A tilting underwater camera needs a dry body for 300 m of sea water, 12 a year. Measured forward from the rear cap's shoulder, the cap enters with a 37 mm land that carries a 34.5 × 1.5 O-ring up to 4.3 mm in, then an M36 × 1 thread to 10 mm; the camera module, 30 mm across, stands on the cap from 55 to 85 mm, and its narrower lens ends at 96 mm. An acrylic window, 35 mm across and 8 mm thick with its own 1.5 mm O-ring and a 0.5 mm chamfer round its back, sits with its back at 97 mm, held by an M37 × 1 ring 5 mm long; the whole swings in a notch 48 mm wide.

Everything here is round, so the tube is turned from 6061-T6 bar and bored from both ends. At 42 mm across it clears the notch by 3 mm a side.

Sea pressure pushes the window inward with 3 × π × 17.5² = 2.9 kN. A shoulder 2 mm wide, down to a 31 mm bore, takes that at about 19 MPa, allowing for the window's chamfer; the threaded ring only keeps the window in place at the surface. The 31 mm bore runs on 37 mm behind the shoulder and leaves 0.5 mm round the module.

The thinnest unsupported wall on the dry side is 2.7 mm, at the rear thread's run-out: 3 × 21 / 2.7 = 23 MPa.

In front, the thread is wider than the window's land, so the O-ring passes it untouched and slides down a cone into place. At the rear, the land lies outside the thread, so that ring never meets it.

The model, in FreeCAD:

```python
"""Camera tube. z runs forward from the tilt axis; the rear cap's shoulder lies at z = 32."""

import FreeCAD as App
import Part
from FreeCAD import Vector

CAMERA_D = 42
CAMERA_BACK = 26
CAMERA_FRONT = 142


def section(points):
    """Half the section of a turned piece, as (radius, z) corners."""
    corners = [Vector(x, 0, z) for x, z in points]
    return Part.Face(Part.makePolygon(corners + corners[:1]))


r, back, front = CAMERA_D / 2, CAMERA_BACK + 6, CAMERA_FRONT
profile = section([(18.5, back + 0.4), (18.5 + 0.4, back), (r, back), (r, front - 1), (r - 1, front), (18.5, front), (18.5, front - 5), (18.8, front - 5), (18.8, front - 7), (18, front - 7), (17.5, front - 8.2),
                   (17.5, front - 13), (15.5, front - 13), (15.5, front - 50), (17.5, front - 50), (17.5, back + 12.5), (18.3, back + 12.5), (18.3, back + 10.5), (18, back + 10.5), (18, back + 4.5), (18.5, back + 4.5)])

result = profile.revolve(Vector(0, 0, 0), Vector(0, 0, 1), 360)
Part.show(result)
```
